A robot's back has a service opening with a loose hatch. Something behind the wall must seat that hatch and hold it without visible screws.
- Wall: 3.5 mm moulded plastic. The opening is 112 wide and 176 high, with 8 mm corners.
- The back is curved. Its skin lies 73, 83, 86 and 73 behind a fixed upright plane, at 4, 74, 134 and 182 above the opening's lower edge; half widths there are 103, 121, 137 and 140.
- The hatch is 3.4 thick and flush with the skin, with a 0.8 gap all round. It has two round bosses, 9 mm across, on the centre line, 7 inside the opening's upper and lower edges. Each ends 9 under the skin in a 6 x 3 magnet.
- Hands and a screwdriver reach a board of 80 x 64 through it.
- Nothing else lies within 20 mm of the skin.
- 100 a year, indoors; opened for service only.

Two cups stop the hatch's bosses, a ledge all round the opening backs its edge, and two magnets hold it. Because the ledge must follow a doubly curved wall, it is sintered in PA12 and left unpainted, as it is out of sight.

The ring is 3 mm thick and measures 128 x 192 mm outside. It overlaps the wall by 8 mm for glue, with a 0.2 mm gap, and shows 6 mm inside the opening. Its face lies 3.7 mm under the skin, 0.3 mm clear of the hatch, so it catches the hatch's edge only when someone presses there. That leaves 100 x 164 mm free, or 148 mm of height between the magnets' cups, enough for the board.

At top and bottom a 14 mm cup holds a magnet in a 6.3 mm pocket, 3 mm deep. The cup's 9.6 mm bore takes the hatch's 9 mm boss with 0.3 mm of play all round. The bosses thus place the hatch in its opening and stop it on the cups' floors, 9 mm under the skin, while the magnets only pull. The cups reach 14 mm under the skin, inside the free depth.

The upper cup's rim starts 7 mm under the skin at the cup's centre, the lower one's 6 mm. The back slopes in at the top, so a rim at 6 mm there would run about 0.2 mm into the hatch's upper edge and hold it proud. At 7 mm it clears the hatch by 0.8 mm, and the bore still guides the boss over 2 mm. The lower rim stays at 6 mm, because the ledge's rear face lies only about 7 mm deep there and the cup must run into it to hold.

CAD program (CadQuery, mm):

```python
"""Hatch frame. The ledge behind the hatch, with a cup for each magnet.
The fixed upright plane is y = 0, the back faces -y, and the opening's lower edge is at z = 1016."""

import math
import cadquery as cq

WALL, GLUE = 3, 0.2
TORSO_WALL = 3.5
TORSO_ROWS = [(636, 124, -101, 118, 2.2), (710, 137, -109, 122, 2.25), (770, 139, -105, 115, 2.3), (830, 123, -88, 100, 2.35), (890, 103, -74, 86, 2.4), (950, 96, -69, 82, 2.4),
              (1020, 103, -73, 90, 2.45), (1090, 121, -83, 106, 2.5), (1150, 137, -86, 112, 2.5), (1198, 140, -73, 103, 2.6), (1225, 123, -53, 89, 2.6), (1239, 88, -29, 73, 2.6)]
HATCH_W = 112
HATCH_LOW = 1016
HATCH_TOP = 1192
HATCH_LEDGE = 8
MAGNET_POCKET = (6.3, 3)


def smooth(knots, rows):
    """A cubic spline through rows of numbers at the knots: gives the row at any place between them."""
    count, steps = len(knots), [b - a for a, b in zip(knots, knots[1:])]
    rates = [[(v - u) / h for u, v in zip(a, b)] for a, b, h in zip(rows, rows[1:], steps)]
    slopes = [[0.0] * len(rows[0]) for _ in knots]
    for _ in range(60):
        for k in range(1, count - 1):
            g, h = steps[k - 1], steps[k]
            slopes[k] = [(h * (3 * p - a) + g * (3 * q - b)) / (2 * (g + h)) for p, q, a, b in zip(rates[k - 1], rates[k], slopes[k - 1], slopes[k + 1])]
        slopes[0] = [(3 * p - b) / 2 for p, b in zip(rates[0], slopes[1])]
        slopes[-1] = [(3 * p - a) / 2 for p, a in zip(rates[-1], slopes[-2])]

    def row(s):
        k = min(max(sum(knot <= s for knot in knots) - 1, 0), count - 2)
        t, h = (s - knots[k]) / steps[k], steps[k]
        return [(1 + 2 * t) * (1 - t) ** 2 * a + t * (1 - t) ** 2 * h * p + t * t * (3 - 2 * t) * b + t * t * (t - 1) * h * q for a, b, p, q in zip(rows[k], rows[k + 1], slopes[k], slopes[k + 1])]
    return row


def loop(points):
    return cq.Wire.assembleEdges([cq.Edge.makeSpline(points, periodic=True, parameters=list(range(len(points) + 1)))])


def oval_point(row, turn):
    """A point of a level section (z, half width, back, front, fullness); fullness 2 is an ellipse, more is squarer."""
    (z, half, back, front, full), c, s = row, math.cos(math.radians(turn)), math.sin(math.radians(turn))
    r = (abs(c) ** full + abs(s) ** full) ** (-1 / full)
    return cq.Vector(half * r * c, (back + front + (front - back) * r * s) / 2, z)


class Column:
    """An upright body that flows through level sections."""

    def __init__(self, rows, step):
        knots = [0]
        for a, b in zip(rows, rows[1:]):
            knots.append(knots[-1] + math.dist(a[:2], b[:2]))
        self.path, self.length, self.step = smooth(knots, rows), knots[-1], step

    def row(self, s, inset):
        z, half, back, front, full = self.path(s)
        dz, dh, db, df, _ = [b - a for a, b in zip(self.path(s - 0.5), self.path(s + 0.5))]
        sink = math.sin(math.atan2(-(dh + (df - db) / 2) / 2, dz))
        side, rear, fore = (inset * (math.hypot(dz, d) + d * sink) / dz for d in (dh, -db, df))
        return z - inset * sink, half - side, back + rear, front - fore, full

    def find(self, z, inset):
        a, b = -20, self.length + 6
        for _ in range(50):
            a, b = ((a + b) / 2, b) if self.row((a + b) / 2, inset)[0] < z else (a, (a + b) / 2)
        return a

    def point(self, z, turn, inset=0):
        return oval_point(self.row(self.find(z, inset), inset), turn)

    def body(self, inset, low, high):
        """The solid between two heights, a wall inside the skin."""
        first, last = self.find(low, inset), self.find(high, inset)
        count = max(round((last - first) / self.step), 3)
        rows = [self.row(first + (last - first) * k / count, inset) for k in range(count + 1)]
        wires = [loop([oval_point(row, 360 * (k + 3.5) / 28) for k in range(28)]) for row in rows]
        return cq.Workplane(obj=cq.Solid.makeLoft(wires))


TORSO = Column(TORSO_ROWS, 20)


def hatch_block(more):
    """The hatch's rounded outline, grown by more and run from y = 0 out through the back."""
    return (
        cq.Workplane("XZ", origin=(0, 0, (HATCH_LOW + HATCH_TOP) / 2))
        .rect(HATCH_W + 2 * more, HATCH_TOP - HATCH_LOW + 2 * more)
        .extrude(120)
        .edges("|Y")
        .fillet(max(8 + more, 3))
    )


HATCH_MAGNETS = [(0, TORSO.point(z, -90).y + 9, z) for z in (HATCH_LOW + 7, HATCH_TOP - 7)]


def back_patch(outer, inner, more):
    """A patch of the back between two depths under the skin, so much larger than the hatch's opening."""
    return (
        hatch_block(more)
        .intersect(TORSO.body(outer, HATCH_LOW - 20, HATCH_TOP + 18))
        .cut(TORSO.body(inner, HATCH_LOW - 20, HATCH_TOP + 18))
    )


frame = back_patch(TORSO_WALL + GLUE, TORSO_WALL + GLUE + WALL, HATCH_LEDGE).cut(hatch_block(-6))

for (x, y, z), rim in zip(HATCH_MAGNETS, (3, 2)):  # the upper rim is lower: the back slopes in there
    frame = frame.union(cq.Workplane("XZ", origin=(x, y - rim, z)).circle(14 / 2).extrude(-(rim + 5)))

for point in HATCH_MAGNETS:
    seat = cq.Workplane("XZ", origin=point)
    frame = frame.cut(seat.circle(9.6 / 2).extrude(12))
    frame = frame.cut(seat.circle(MAGNET_POCKET[0] / 2).extrude(-MAGNET_POCKET[1], combine=False))

result = frame
```
